A spraying drone's tank is filled through mouths that a gloved hand must open and shut without tools, and this part closes one of them. From the centre of the mouth collar's top face, the collar is 124 mm wide and 174 long, its front edge has an underside 14 mm down to catch on, which rises inward at 10 degrees over the middle 26 mm, and a 4 mm hinge pin lies 99 mm back and 3 up, with the collar's own lug taking the middle 30 mm of it. A soft foam ring 4 mm thick and 3 wide, 118 x 168 mm outside, has to be squeezed to 2.9 mm and pushes back with about 45 N; the tank needs air as it empties but mustn't spill pesticide, and 200 are needed a year.

Hinge, catch, grip and seal seat can all be one piece if it is printed, so I use sintered PA12, dipped in epoxy to close its pores.

The shell is 134 x 184 mm with 2.5 mm walls, so it overhangs the collar and sheds rain. A rim inside stands 2.7 mm above the collar all round, to press the foam. The foam lifts the lid through its play, 0.25 mm at the hook and 0.15 mm at the pin, which is 0.2 mm on average, and so settles at 2.7 + 0.2 = 2.9 mm. A rim at 2.9 mm would miss that squeeze and leave the foam at about 3.1 mm. Two pockets, 9.5 mm deep, leave a 16 mm bar between them for gloved fingers.

The catch is a tab 22 mm wide and 2.4 mm thick that hooks 2.2 mm under the collar. It bends over about 26 mm, so snapping it costs 1.5 x 2.4 x 2.2 / 26² = 1.2 % strain, which PA12 stands repeatedly. The hook's face is undercut by 10 degrees, so the foam's push draws it further in.

Two lugs straddle the collar's lug on the pin. Near the front, a stem hole with two air holes takes an umbrella valve that lets air in and no liquid out.

The model, in CadQuery:

```python
"""Lid. Two finger pockets leave a bar between them. The tab in front snaps under the collar.

The origin is 3 mm below the centre of the collar's top face; y runs back to the hinge, and z up."""

import math
import cadquery as cq

NECK_R = 26
COLLAR_SIZE = (124, 174)
COLLAR_Z = (-11, 3)
LID_SIZE = (134, 184)
LID_Z = (1, 18)
LID_R = 35
LID_WALL = 2.5
LID_POCKET = (38, 112)
TAB_BARB = 2.2
TAB_UNDERCUT = 10
LID_PIN_AT, LID_LUG = (99, 6), 30
SEAL_SET = 2.9
LID_LIFT = 0.2  # the foam lifts the shut lid through its play: 0.25 at the hook and 0.15 at the pin
SEAL_W = 3
VENT_AT = (28, -69)


def slab(size, z0, z1, r, at=(0, 0)):
    """A box of this length and width, centred on the point at, its upright edges rounded by r."""
    return (
        cq.Workplane("XY", origin=(*at, z0))
        .box(size[0], size[1], z1 - z0, centered=(True, True, False))
        .edges("|Z")
        .fillet(r)
    )


SEAL_TOP = COLLAR_Z[1] + SEAL_SET - LID_LIFT
CATCH_Y, TAB_SLOPE = -COLLAR_SIZE[1] / 2, math.tan(math.radians(TAB_UNDERCUT))


def seal_ring(z0, z1):
    outer, inner = (
        slab((COLLAR_SIZE[0] - 2 * inset, COLLAR_SIZE[1] - 2 * inset), z0, z1, NECK_R + 5 - inset)
        for inset in (3, 3 + SEAL_W)
    )
    return outer.cut(inner)


(y, z), (low, top) = LID_PIN_AT, LID_Z
pockets = [(s * (LID_POCKET[0] / 2 + 8), 0) for s in (1, -1)]

lid = slab(LID_SIZE, low, top, LID_R).faces(">Z").edges().fillet(2)
lid = lid.cut(slab((LID_SIZE[0] - 2 * LID_WALL, LID_SIZE[1] - 2 * LID_WALL), low, top - LID_WALL, LID_R - LID_WALL))
lid = lid.union(seal_ring(SEAL_TOP, top))

for at in pockets:
    lid = lid.union(slab((LID_POCKET[0] + 2 * LID_WALL, LID_POCKET[1] + 2 * LID_WALL), 6, top - 1, 12, at))
    lid = lid.cut(slab(LID_POCKET, 6 + LID_WALL, top, 12 - LID_WALL, at))

for s in (1, -1):
    plane = cq.Workplane("YZ").workplane(offset=s * (LID_LUG / 2 + 5.3))
    web = (
        plane.polyline([(LID_SIZE[1] / 2 - 2, z - 3), (y, z - 3), (y, z + 5), (LID_SIZE[1] / 2 - 2, top - 2)])
        .close()
        .extrude(5, both=True)
    )
    eye = plane.moveTo(y, z).circle(5).extrude(5, both=True)
    pin_hole = plane.moveTo(y, z).circle(2.15).extrude(5, both=True)
    lid = lid.union(web.union(eye).cut(pin_hole))

lid = lid.cut(
    cq.Workplane("XY", origin=(0, CATCH_Y - 4, low)).box(26, 8, top - 3 - low, centered=(True, True, False))
)
under = COLLAR_Z[0] - 0.25
tab = (
    cq.Workplane("YZ")
    .polyline([
        (CATCH_Y - 2.7, top - 2),
        (CATCH_Y - 2.7, under),
        (CATCH_Y - 6, under - 3.5),
        (CATCH_Y - 5, under - 5.5),
        (CATCH_Y - 0.5, under - 5.2),
        (CATCH_Y + TAB_BARB, under - 0.5),
        (CATCH_Y + TAB_BARB, under + TAB_BARB * TAB_SLOPE),
        (CATCH_Y - 0.3, under - 0.3 * TAB_SLOPE),
        (CATCH_Y - 0.3, top - 2),
    ])
    .close()
    .extrude(11, both=True)
)
lid = lid.union(tab)

vent = cq.Workplane("XY", origin=(*VENT_AT, top))
lid = lid.cut(vent.circle(2).extrude(-1.2))
for x, d in ((0, 2.5), (4, 2), (-4, 2)):
    lid = lid.cut(vent.moveTo(x, 0).circle(d / 2).extrude(-LID_WALL))

result = lid
```
